At the loading end of a router's table, a stack of boards lies on a 20 mm aluminium plate, 1,570 wide. This part covers the stack's raw edge. From the plate's underside, the new working surface is 81 up, and it is skimmed by as much as 10 over its life. Rollers pass 2 mm above the new surface and follow it down, so the cover must never stand proud. The plate's end has M6 threads 10 above its underside, at the middle and 600 to each side. Sheets are slid over this edge daily. One goes on each of 60 machines a year.

The working surface sinks by 10 mm, so a fixed cover would sooner or later stand in the rollers' way. I make the strip 80 high, 1 mm below the new surface, and let it down as the boards wear.

Three upright slots do that. Each is 6.6 wide and 16.6 long, with its middle 15 above the strip's lower edge. An M6 screw can sit anywhere from 10 to 20 above that edge, which covers the 10 mm of wear.

The strip is 6061 aluminium, 3 mm thick, so it needs no paint that sliding sheets would scrape off. The laser cuts outline and slots together. The corners have a 3 mm radius, to spare hands and sheets. They do nothing for the long upper edge, over which both slide: the laser leaves it square, and sharp enough to cut a hand and score a sheet. So a 0.5 mm chamfer, filed or milled after cutting, runs round the whole outline on both faces.

The model, in CadQuery:

```python
"""Front strip. Edges the table just below its top, so that the rollers pass; its slots let it down as the spoilboard wears."""

import cadquery as cq


def row(middle, pitch, count):
    return tuple(middle + pitch * (k - (count - 1) / 2) for k in range(count))


CLEAR = {3: 3.2, 4: 4.5, 5: 5.5, 6: 6.6, 8: 9, 10: 11, 12: 13.5, 24: 26}
TOE_Z = 100
CROSS_H = 350
SIDE_H = 300
SIDE_Z = TOE_Z + CROSS_H + SIDE_H / 2
TABLE_W = 1570
TABLE_T = 20
TABLE_PAD = (60, 20)
TABLE_Z = SIDE_Z + SIDE_H / 2 + TABLE_PAD[1]
GRID_T = 25
BOARD_T = 18
TABLE_TOP = TABLE_Z + TABLE_T + GRID_T + 2 * BOARD_T
FRONT_STRIP_Y = row(0, 600, 3)
FRONT_STRIP_T = 3
FRONT_STRIP_CHAMFER = 0.5  # the laser leaves the edges sharp, and hands and sheets slide over the upper one
BOARD_WEAR = 10  # so much may be skimmed off the spoilboard before it is renewed


piece = (
    cq.Workplane("YZ")
    .rect(TABLE_W, TABLE_TOP - TABLE_Z - 1, centered=(True, False))
    .extrude(-FRONT_STRIP_T)
    .edges("|X")
    .fillet(3)
    .faces("<X or >X")
    .edges()
    .chamfer(FRONT_STRIP_CHAMFER)
)

slots = (
    cq.Workplane("YZ")
    .pushPoints([(y, (TABLE_T + BOARD_WEAR) / 2) for y in FRONT_STRIP_Y])
    .slot2D(CLEAR[6] + BOARD_WEAR, CLEAR[6], 90)
    .extrude(-FRONT_STRIP_T)
)

result = piece.cut(slots)
```
